Design the main body of a 55,000 rpm centrifuge rotor, 500 a year. It holds twelve 1.5 mL tubes at 45 degrees, with cavities between radii of 25 and 55 mm. The tubes are 10.8 mm across under a 13 mm rim, 40 long, and taper at 17 degrees; each pushes outward with about 4.2 kN.

Heights are from the foot. A drive post with 11.97 lands and a 90 degree base enters to 15. From above comes a sleeve with an 11.98 spigot, a shoulder at 26.5 and an M15 x 1 thread from 30 to 35.1. The lid's seals press on flat faces at 51.5 (73 to 78 across) and at 35 (15.4 to 19.8 across), and its underside hangs 68 across inside the rim. Two 3 x 2 magnets sit underneath on a 27 mm circle. A 3 mL leak must stay off the lid. The chamber allows 130 mm across.

At this speed the body mostly carries its own pull, so strength for weight decides: 7075-T6, turned from bar, with milled cavities, then anodised. A plain disc of its 57 mm radius would see about 250 MPa, under 0.6 of yield.

Each cavity is 11 mm for 17 mm, then follows the tube's cone to 6.4 mm, so the plastic is backed up. The flank leans in 37 degrees from upright to follow the cavities, leaving 1.7 mm at the thinnest point, by the tips. The trough inside the mouths has an R4 root, as a sharp one would concentrate stress.

A 12 H7 hole centres both post and sleeve. The M15 thread stops at 28.2, leaving room for the tap's lead above the ledge. Under the collar a 75 mm recess behind a 70 mm lip holds 4.1 mL at speed, clear of the lid. The collar's top and the boss give the seals flat faces.

CAD program (build123d, mm):

```python
"""Body."""

from math import cos, radians, sin, tan
from build123d import *

PLACES, TUBE_ANGLE, R_MIN, R_MAX = 12, 45, 25, 55
HOLE_D, STRAIGHT, TAPER, MOUTH_D, MOUTH_Z = 11, 17, 17, 11.2, 34.9
END_D, POINT, DIMPLE_R = 6.4, 118, 2  # no cutter reaches round the ball end: it is a drill's point with its apex rounded out
PLACE_ANGLES = [(k + 0.5) * 360 / PLACES for k in range(PLACES)]
MOUTH_R = R_MIN + HOLE_D / 2 * cos(radians(TUBE_ANGLE))
CONE_END = STRAIGHT + (HOLE_D - END_D) / 2 / tan(radians(TAPER / 2))
END_DEPTH = (R_MAX - MOUTH_R - END_D / 2 * cos(radians(TUBE_ANGLE))) / sin(radians(TUBE_ANGLE))
HOLE_DEPTH = END_DEPTH + END_D / 2 / tan(radians(POINT / 2))
BODY_D, BODY_H, NOSE_R, FLANK_ANGLE, EDGE, FINE_EDGE = 114, 51.5, 5.5, 37, 0.3, 0.1
COLLAR_D, COLLAR_R, OPENING_D, LIP_H, LIP_R = 82, 1, 70, 2, 0.5
TRAP_D, TRAP_R = 75, 0.8  # holds a leak under the lip
BOSS_D, BOSS_Z = 21, 35
FOOT_D, FOOT_H, STEP_D, STEP_H = 36, 7, 39, 1
TROUGH_R, FOOT_R = 4, 1
DRIVE_D, SEAT_D = 12, 18  # for lands of 11.97 and a 90 degree base
MAGNETS, MAGNET_D, MAGNET_H, MAGNET_PCD, MAGNET_PLAY = 2, 3, 2, 27, 0.1  # in heat-proof epoxy, for the overspeed sensor
SKIRT_R = BODY_D / 2 - NOSE_R + NOSE_R / tan(radians(45 - FLANK_ANGLE / 2))
COLLAR_Z = FOOT_H + (SKIRT_R - COLLAR_D / 2) / tan(radians(FLANK_ANGLE))
SLOPE = tan(radians(TUBE_ANGLE))
TRAP_Z = MOUTH_Z + (TRAP_D / 2 - MOUTH_R) * SLOPE
ROOT_R = (BOSS_D / 2 + MOUTH_R + (BOSS_Z - MOUTH_Z) / SLOPE) / 2
ROOT_Z = BOSS_Z - (ROOT_R - BOSS_D / 2) * SLOPE
SLEEVE_THREAD = 15
SLEEVE_PITCH = 1
TAPPED_Z = 28.2
LEDGE_Z = 26.5
LEDGE_R = 0.2


def corners(sketch, *points):
    """The sketch's vertices nearest to these points."""
    return [sketch.vertices().sort_by_distance((*point, 0))[0] for point in points]


CAVITY_PLANES = [Plane(Rot(0, 0, a) * Pos(MOUTH_R, 0, MOUTH_Z) * Rot(0, -TUBE_ANGLE, 0)) for a in PLACE_ANGLES]


def make_cavity():
    with BuildPart() as cavity:
        with BuildSketch(Plane.XZ):
            Polygon((0, -HOLE_DEPTH), (END_D / 2, -END_DEPTH), (END_D / 2, -CONE_END), (HOLE_D / 2, -STRAIGHT),
                    (HOLE_D / 2, (HOLE_D - MOUTH_D) / 2), (MOUTH_D / 2 + 1, 1), (0, 1), align=None)
            with Locations((0, DIMPLE_R - HOLE_DEPTH)):
                Circle(DIMPLE_R)
            split(bisect_by=Plane.YZ)
        revolve()
    return cavity.part


def body_section():
    collar, opening, trap, lip_z, step_z = COLLAR_D / 2, OPENING_D / 2, TRAP_D / 2, BODY_H - LIP_H, FOOT_H - STEP_H
    with BuildSketch() as section:
        Polygon((0, 0), (FOOT_D / 2, 0), (FOOT_D / 2, step_z), (STEP_D / 2, step_z), (STEP_D / 2 + STEP_H, FOOT_H),
                (SKIRT_R, FOOT_H), (collar, COLLAR_Z), (collar, BODY_H), (opening, BODY_H), (opening, lip_z), (trap, lip_z),
                (trap, TRAP_Z), (ROOT_R, ROOT_Z), (BOSS_D / 2, BOSS_Z), (0, BOSS_Z), align=None)
        fillet(corners(section, (SKIRT_R, FOOT_H)), NOSE_R)
        fillet(corners(section, (FOOT_D / 2, step_z)), FOOT_R)
        fillet(corners(section, (collar, BODY_H)), COLLAR_R)
        fillet(corners(section, (opening, BODY_H), (opening, lip_z)), LIP_R)
        fillet(corners(section, (trap, lip_z), (trap, TRAP_Z)), TRAP_R)
        fillet(corners(section, (ROOT_R, ROOT_Z)), TROUGH_R)
        chamfer(corners(section, (FOOT_D / 2, 0)), EDGE)
    return section.sketch


cavity = make_cavity()
with BuildPart() as body:
    with BuildSketch(Plane.XZ):
        add(body_section())
    revolve()
    # Drive hole with its seat, then the sleeve's thread and ledge
    with Locations(Plane.XY.reverse()):
        CounterSinkHole(DRIVE_D / 2, SEAT_D / 2, counter_sink_angle=90)
    with Locations((0, 0, BOSS_Z)):
        CounterSinkHole(SLEEVE_THREAD / 2, SLEEVE_THREAD / 2 + FINE_EDGE, BOSS_Z - TAPPED_Z, 90)
        Hole((SLEEVE_THREAD - SLEEVE_PITCH) / 2, BOSS_Z - LEDGE_Z)
    ledge = body.edges().filter_by_position(Axis.Z, LEDGE_Z, LEDGE_Z).filter_by(GeomType.CIRCLE).sort_by(SortBy.RADIUS)
    fillet(ledge[1], LEDGE_R)
    chamfer(ledge[0], FINE_EDGE)
    with Locations(*CAVITY_PLANES):
        add(cavity, mode=Mode.SUBTRACT)
    with PolarLocations(MAGNET_PCD / 2, MAGNETS):
        Hole((MAGNET_D + MAGNET_PLAY) / 2, MAGNET_H + MAGNET_PLAY)

result = body.part
```
